Between the shoulder and elbow joints of a robot arm, 500 a year, this link must keep two seats 187 mm apart and parallel. Each joint offers a spigot of 102 mm outside, 88 mm bore and 12 mm length, with ten M4 threads all round at 6.8 mm from the seat and a 3 mm dowel standing 4 mm out of its end at 47.5 mm radius, both dowels on the same side; a rubber band 7.8 mm wide, starting 3 mm from the seat, hides the screws and lies flush with the joints' 114 mm outside. Loose wires pass through the middle, people work beside it, and bending or twist reaches 205 N m.

A plain extruded tube would need separate end rings, and two more joints to seal. I cast the whole link in A356 in a gravity mould and mill only the ends.

It narrows from 114 mm at the ends to 95.6 mm at the waist, which saves metal and leaves more room beside it. The wall is 4 mm, which the casting needs more than the load does: at the waist 205 N m gives 205,000 / 25,300 mm³ = 8 MPa. Behind each socket a ledge narrows the bore to 88 mm and takes the dowel. Just past the ledges the inside is wider than that, so a steel core couldn't be drawn, and the mould gets a sand core.

At each end the band's groove is 111 mm across over a 102 mm socket. The 4.5 mm between them takes the countersunk heads, so nothing stands out to catch a sleeve.

The model, in build123d:

```python
"""Upper arm."""

from collections import namedtuple
from dataclasses import dataclass
from functools import cache
from math import cos, pi, radians, sin, tan
from build123d import *

UPPER_ARM = 329
RATIO, GEAR_EFFICIENCY = 100, 0.8
SEAM_DRAW = 0.1  # the spigots' threads lie this much nearer the seat than the countersinks here, so that the screws draw the seats shut
LEAD = 0.5  # lead-in chamfer
PITCH = {2: 0.4, 3: 0.5, 4: 0.7, 6: 1, 8: 0.5, 10: 1.5, 12: 0.75, 19: 1, 20: 1.5}  # fine on sockets, buttons and gland
CLEAR = {2: 2.4, 3: 3.4, 4: 4.5, 6: 6.6, 10: 11}
SUNK_HEAD = {3: 5.6, 4: 7.5}  # DIN 965
DOWEL, DOWEL_LENGTH = 3, 8
BEARING_WIDTH = 7
WAVE_GAP = 1
END_TURNS = 4
WINDING_GAP = 1
BULKHEAD = 1.5
O_RING_CORD = 1
O_RING_GROOVE = (1.5, 0.8)
SEAL_GROOVE = (2.4, 1.3)
SEAL_GAP = 0.5
BOARD = 1.6
BOARD_GAP = 8
BOARD_ANGLES, RING_ANGLES = (30, 112, 248, 330), (64, 180, 296)  # the boards' spacers and the brake ring's screws
SHEET = 1
SHIM, DISC, LINING = 0.3, 2.5, 1
BRAKE_POCKET = WAVE_GAP + SHIM + DISC + LINING
FORK_WIDTH = 6
Encoder = namedtuple("Encoder", "sensor pairs pole outside bits")
TRACK_PITCH = 3.6
ENCODER_GAP = 1.4


@dataclass(frozen=True)
class JointSize:
    """One size of joint module. Origin: middle of the output face; +z toward the cap, +x toward the side port."""

    name: str
    barrel: float  # diameters of housing and side port
    port: float
    port_z: float  # the port's axis above the output face, and its shoulder from the joint's axis
    port_x: float
    ring: float  # seam: widths of bright ring and band; groove, spigot and bore diameters
    band: float
    groove: float
    spigot: float
    spigot_length: float
    port_bore: float
    screw: int
    seam_screws: tuple  # count, length
    slants: tuple  # cap band's lower edge, housing's rim, band's upper edge: height above the port's axis, angle
    cap_band: float
    cap_top: float
    cap_edge: float
    posts: tuple  # radius and angles of the four posts under the cap screws
    post_length: float
    room: float
    web: float  # from here on all is inside
    gear: tuple  # hat-type strain wave gear: diameter, length, screw circle, screw length
    spline: tuple  # its rigid ring, likewise
    cup: float
    bearing: tuple  # number, bore, outside
    input_bore: float
    plate: float
    stator: tuple  # outside, bore, length
    sleeve: float
    shaft: tuple  # outside, bore
    tube: tuple
    guide_r: float
    catch_r: float
    slider_r: float
    disc_r: float
    preload_strip: tuple  # wave springs: width and thickness. This one preloads the bearings with 40 N
    slip_strip: tuple  # this one presses the brake disc with 107 N (large) or 49 N (small)
    solenoid_y: float
    lead_y: float
    low_spacer: float
    encoder: Encoder
    set_angle: float  # of the encoder hubs' set screws, where the housing's rim is low
    grip: float  # bore of the cable bushes
    power_stack: str  # the connector between power and control board, and its pins for each pole of the 48 V
    rail_pins: int
    motor_watts: int
    torque_constant: float  # N m an ampere; at full speed both windings give back 40 V
    amps: tuple  # lasting and peak
    speed: int  # degrees a second
    grams: tuple  # rigid ring, flexspline, wave generator, stator, rotor

    front = property(lambda j: j.ring + j.band + 0.3)
    seam_z = property(lambda j: j.ring + j.band / 2)
    socket = property(lambda j: j.spigot_length + 0.5)
    seam_root = property(lambda j: j.spigot - 2 * O_RING_GROOVE[1])
    seam_ring = property(lambda j: j.spigot - 2 * O_RING_CORD)
    dowel_r = property(lambda j: (j.spigot + j.port_bore) / 4)
    gear_z = property(lambda j: j.socket + j.web)
    seal_bore = property(lambda j: j.gear[0] - 2 * (SEAL_GAP + SEAL_GROOVE[1]))
    seal_z = property(lambda j: j.gear_z - 2.7)
    race_z = property(lambda j: j.gear_z + j.spline[1])
    plate_z = property(lambda j: j.gear_z + j.gear[1])
    seat_z = property(lambda j: j.plate_z + j.plate)
    sleeve_z = property(lambda j: j.plate_z + 1)
    stator_top = property(lambda j: j.seat_z + 1 + j.stator[2])
    input_top = property(lambda j: j.stator_top - 9)
    stack_top = property(lambda j: j.stator_top - END_TURNS)
    relief_top = property(lambda j: j.stator_top + WINDING_GAP)
    deck = property(lambda j: j.relief_top + BULKHEAD + BRAKE_POCKET)
    snap_z = property(lambda j: j.sleeve_z - BEARING_WIDTH)
    lining_bore = property(lambda j: 2 * j.guide_r + 6)
    lobe_r = property(lambda j: j.catch_r + 2)
    arm_y = property(lambda j: j.slider_r - 2)
    pivot_x = property(lambda j: -j.slider_r - FORK_WIDTH / 2 - 0.5)
    pivot_length = property(lambda j: 2 * (j.arm_y + SHEET + 2))
    tab_y = property(lambda j: j.solenoid_y + 3.5)
    motor_ring_z = property(lambda j: j.board_z(0) - ENCODER_GAP)
    output_ring_z = property(lambda j: j.board_z(0) + BOARD + ENCODER_GAP)
    sensor_r = property(lambda j: j.encoder.pairs * j.encoder.pole / pi - TRACK_PITCH / 2)
    post_top = property(lambda j: j.deck + j.post_length)
    ear_r = property(lambda j: j.slider_r + 11.5)
    ear_points = property(lambda j: [polar(j.ear_r, angle)[:2] for angle in RING_ANGLES])
    spacer_points = property(lambda j: [polar(j.posts[0], angle)[:2] for angle in BOARD_ANGLES])
    bush_x = property(lambda j: j.room / 2 - 10)
    board_r = property(lambda j: j.room / 2 - 0.8)
    o_rings = property(lambda j: (j.cup + 2, j.gear[2] - 9))
    torques = property(lambda j: [round(amps * j.torque_constant * (RATIO + 1) * GEAR_EFFICIENCY) for amps in j.amps])

    def board_z(self, level):
        return self.deck + self.low_spacer + level * (BOARD + BOARD_GAP)

    @property
    def post_angles(self):
        return [side * angle for angle in self.posts[1:] for side in (1, -1)]

    @property
    def post_points(self):
        return [polar(self.posts[0], angle)[:2] for angle in self.post_angles]

    @property
    def stack_places(self):
        """x, y and turn of the board-to-board connectors."""
        return {"Signal": (-self.encoder.outside / 2 - 11, 0, 90), "Power": (*polar(self.posts[0] - 11, 143)[:2], 53)}


LARGE = JointSize(
    "Large", barrel=118, port=114, port_z=72, port_x=71,
    ring=3, band=7.8, groove=111, spigot=102, spigot_length=12, port_bore=88, screw=4, seam_screws=(10, 10),
    slants=((50, 23), (54, 21.5), (61, 20)), cap_band=124, cap_top=85.5, cap_edge=5,
    posts=(50.5, 43, 143), post_length=50, room=110,
    web=6, gear=(110, 34, 102, 35), spline=(85, 10, 77, 12), cup=64, bearing=(6807, 35, 47), input_bore=29, plate=4,
    stator=(92, 52, 30), sleeve=39, shaft=(30, 25), tube=(23, 20),
    guide_r=20, catch_r=24, slider_r=30, disc_r=30, preload_strip=(2.5, 0.4), slip_strip=(5, 0.45), solenoid_y=36,
    lead_y=-40.5, low_spacer=22, encoder=Encoder("iC-MU", 64, 1.28, 56, 19), set_angle=150, grip=4.3,
    power_stack="Heavy", rail_pins=8, motor_watts=500, torque_constant=0.125, amps=(13, 20), speed=180, grams=(560, 570, 310, 560, 150))
UPPER_TUBE = UPPER_ARM - 2 * LARGE.port_x
UPPER_ROWS = ((28, 52.8), (55, 49.4), (UPPER_TUBE / 2, 47.8))
CAST_WALL, TUBE_COLLAR = 4, 7
Bore = namedtuple("Bore", "at way d depth kind through sink", defaults=("drill", False, 0))  # kind: drill, tap, ream, flat
UP = (0, 0, 1)
STANDING = (Align.CENTER, Align.CENTER, Align.MIN)


def polar(r, angle, z=0):
    return (r * cos(radians(angle)), r * sin(radians(angle)), z)


def spaced(count, first=0):
    return [first + 360 * k / count for k in range(count)]


def tap_drill(hole):
    """Diameter and depth of the hole that is drilled for a thread."""
    pitch = PITCH[hole.d]
    return hole.d - pitch, hole.depth + (0 if hole.through else min(3 * pitch, 2.1))


def section(corners, plane=Plane.XZ):
    """A closed outline through corners; a third number is a chamfer there, or a radius if negative."""
    with BuildSketch(plane) as outline:
        with BuildLine():
            Polyline(*[c[:2] for c in corners], close=True)
        make_face()
        for x, y, size in (c for c in corners if len(c) == 3):
            corner = outline.vertices().sort_by_distance((x, y, 0))[0]
            if size > 0:
                chamfer(corner, size)
            else:
                fillet(corner, -size)
    return outline.sketch


def turned(corners, place=Location(), mode=Mode.ADD):
    """Revolves an outline of radii and heights about the z axis of place."""
    revolve(section(corners).moved(place), Axis.Z.located(place), mode=mode)


@cache
def hole_form(hole):
    r = hole.d / 2
    corners = [(0, -1), (hole.sink / 2 + 1, -1), (r, hole.sink / 2 - r)] if hole.sink else [(0, -0.01), (r, -0.01)]
    corners += [(r, hole.depth)]
    if hole.kind == "tap" and not hole.through:
        core, depth = tap_drill(hole)
        corners += [(core / 2, hole.depth), (core / 2, depth)]
    if hole.kind == "ream" and not hole.through:
        corners += [(r - 0.1, hole.depth), (r - 0.1, hole.depth + 1)]
    point = 0 if hole.through or hole.kind == "flat" else corners[-1][0] / tan(radians(59))
    with BuildPart() as form:
        turned(corners + [(0, corners[-1][1] + point)])
    return form.part


def drilled(holes):
    add([hole_form(h._replace(at=None, way=None)).moved(Plane(h.at, z_dir=h.way).location) for h in holes], mode=Mode.SUBTRACT)


def point(place, at):
    return tuple((place * Pos(*at)).position)


def heading(place, way):
    return tuple((place * Pos(*way)).position - place.position)


def placed(place, holes):
    return [h._replace(at=point(place, h.at), way=heading(place, h.way)) for h in holes]


def seam_angles(j):
    return spaced(j.seam_screws[0], 180 / j.seam_screws[0])


def socket_holes(j, through=False):
    wall = (j.groove - j.spigot) / 2
    sink = SUNK_HEAD[j.screw] + 2 * SEAM_DRAW
    sunk = [Bore(polar(j.groove / 2, a, j.seam_z), polar(-1, a), CLEAR[j.screw], wall + 0.5, "drill", True, sink) for a in seam_angles(j)]
    return sunk + [Bore((j.dowel_r, 0, j.socket), UP, DOWEL + 0.1, j.web if through else DOWEL_LENGTH / 2, "drill", through)]


Tube = namedtuple("Tube", "size length rows far_turn")
UPPER = Tube(LARGE, UPPER_TUBE, UPPER_ROWS, (180, 0, 0))


def far_seam(tube):
    return Pos(0, 0, tube.length) * Rot(*tube.far_turn)


def waist(tube, inset=0):
    """The waisted body between the two band grooves."""
    j = tube.size
    half = [(j.ring + j.band, j.port / 2), *tube.rows]
    line = [(r - inset, z) for z, r in half] + [(r - inset, tube.length - z) for z, r in half[-2::-1]]
    with BuildPart() as body:
        with BuildSketch(Plane.XZ):
            with BuildLine():
                Spline(*line)
                Polyline(line[-1], (0, line[-1][1]), (0, line[0][1]), line[0])
            make_face()
        revolve(axis=Axis.Z)
    return body.part


def tube_room(tube):
    collar = tube.size.socket + TUBE_COLLAR
    with BuildPart() as room:
        add(waist(tube, CAST_WALL))
        split(bisect_by=Plane.XY.offset(collar))
        split(bisect_by=Plane.XY.offset(tube.length - collar), keep=Keep.BOTTOM)
        fillet(room.faces().filter_by(GeomType.PLANE).edges(), 2)
        with Locations(Location(), far_seam(tube)):
            Cylinder(tube.size.port_bore / 2, collar, align=STANDING)
    return room.part


def tube_holes(tube):
    return socket_holes(tube.size) + placed(far_seam(tube), socket_holes(tube.size))


tube = UPPER

j = tube.size
with BuildPart() as arm:
    add(waist(tube))
    for end in (Location(), far_seam(tube)):
        turned([(0, 0), (j.port / 2, 0), (j.port / 2, j.ring), (j.groove / 2, j.ring), (j.groove / 2, j.ring + j.band),
                (0, j.ring + j.band)], end)
        turned([(0, 0), (j.spigot / 2 + LEAD, 0), (j.spigot / 2, LEAD), (j.spigot / 2, j.socket), (0, j.socket)], end, Mode.SUBTRACT)
    add(tube_room(tube), mode=Mode.SUBTRACT)
    drilled(tube_holes(tube))

result = arm.part
```
